Design the disc that carries the six swinging blades of a robotic mower. It turns at 2,600 rpm. Datum: the motor hub's lower face, on its axis.

- **Hub:** flange 34 across, with a 14 mm spigot below it and three M4 threads on a 24 mm circle. A 38 mm steel plate backs the disc from below. Peak torque is 0.42 N m.
- **Blades:** they swing 12 below the hub's face, on a 210 circle, and their tips reach 130 from the axis. Each hangs on an M4 screw with a 6 mm shoulder, which must seat firmly, 10.8 below the face. The thread reaches 7.8 further up.
- **Above:** a fixed plate, 120 across, 14 above the face. Its screw heads reach down to 11 above, between 26 and 34 from the axis.

Each blade pulls outward with 25 N. Stones strike, and long grass tries to wind round the hub. Wet all season. 10,000 a year.

Blades and hub lie at different heights, so the disc is a shallow cone: a flat centre on the hub, then a slope down to a flat outer ring. This shape is stiffer than a flat plate, and a 3 mm wall is enough. A rim raises the edge to 5 mm. PA6-GF30 is light and takes knocks.

The 230 mm diameter carries the pivots and leaves the blades 15 mm beyond the edge.

Plastic would creep under a shoulder screw. Each pivot therefore has a boss with a 5 mm hole for a brass insert, set flush from below at 10.8 mm, so the shoulder bears on metal. The boss is 7.6 mm high and its hole is open above, so that the screw's end can pass.

Against winding grass a collar, 10 mm high and 77 mm across, stands up round the hub. It ends 4 mm below the fixed plate and passes outside its screw heads. At the hub, three screws at 12 mm radius see only 35 N together from the peak torque.

CAD program (FreeCAD, mm):

```python
"""Cutter disc. Its origin is on the axis, 52 mm below the hub's lower face."""

import math
import FreeCAD as App
import Part
from FreeCAD import Vector

WALL = 3
FINE_DRAFT = 0.6  # ribs, bosses and deep bores
CLEAR = 4.4
CUT_Z = 40
BLADES = 6
BLADE_R = 105
CUTTER_R = 115
CUTTER_TOP = 52
HUB_PCD = 24
SHOULDER = 1.2
INSERT_BOSS_TOP = 48.8


def ring_of(r, count, start=0):
    angles = [math.radians(start + 360 * k / count) for k in range(count)]
    return [(r * math.cos(a), r * math.sin(a)) for a in angles]


def bosses(points, d, z0, z1, draft=FINE_DRAFT):
    """Round bosses, d across at their free end z1."""
    height = abs(z1 - z0)
    root = d / 2 + height * math.tan(math.radians(draft))
    way = Vector(0, 0, 1 if z1 > z0 else -1)
    return [Part.makeCone(root, d / 2, height, Vector(x, y, z0), way) for x, y in points]


def holes(points, d, z0, z1):
    return [Part.makeCylinder(d / 2, abs(z1 - z0), Vector(x, y, min(z0, z1))) for x, y in points]


def turned(profile):
    """A profile (radius, height), revolved about an upright axis."""
    points = [Vector(r, 0, z) for r, z in profile]
    face = Part.Face(Part.makePolygon(points + points[:1]))
    return face.revolve(Vector(0, 0, 0), Vector(0, 0, 1), 360)


HUB_SCREWS = ring_of(HUB_PCD / 2, 3, 60)
BLADE_PIVOTS = ring_of(BLADE_R, BLADES)
HUB_SPIGOT = (14, 3)

under, pad_z = CUT_Z + 3, CUT_Z + SHOULDER
disc = turned([
    (HUB_SPIGOT[0] / 2 + 0.1, CUTTER_TOP - WALL),
    (40, CUTTER_TOP - WALL),
    (76, under),
    (CUTTER_R, under),
    (CUTTER_R - 0.07, under + 5),
    (CUTTER_R - 2.4, under + 5),
    (CUTTER_R - 2.8, under + WALL),
    (76.3, under + WALL),
    (40.3, CUTTER_TOP),
    (38.6, CUTTER_TOP),
    (38.4, CUTTER_TOP + 10),
    (36.4, CUTTER_TOP + 10),
    (36.2, CUTTER_TOP),
    (HUB_SPIGOT[0] / 2 + 0.1, CUTTER_TOP),
])
disc = disc.multiFuse(
    bosses(BLADE_PIVOTS, 11, under, pad_z)
    + bosses(BLADE_PIVOTS, 10, under + WALL, INSERT_BOSS_TOP)
).removeSplitter()
disc = disc.cut(holes(BLADE_PIVOTS, 5, pad_z, INSERT_BOSS_TOP))  # for M4 heat-set inserts, set flush from below so that the screws' shoulders bear on brass
disc = disc.cut(holes(HUB_SCREWS, CLEAR, under, CUTTER_TOP))

result = disc
Part.show(result)
```
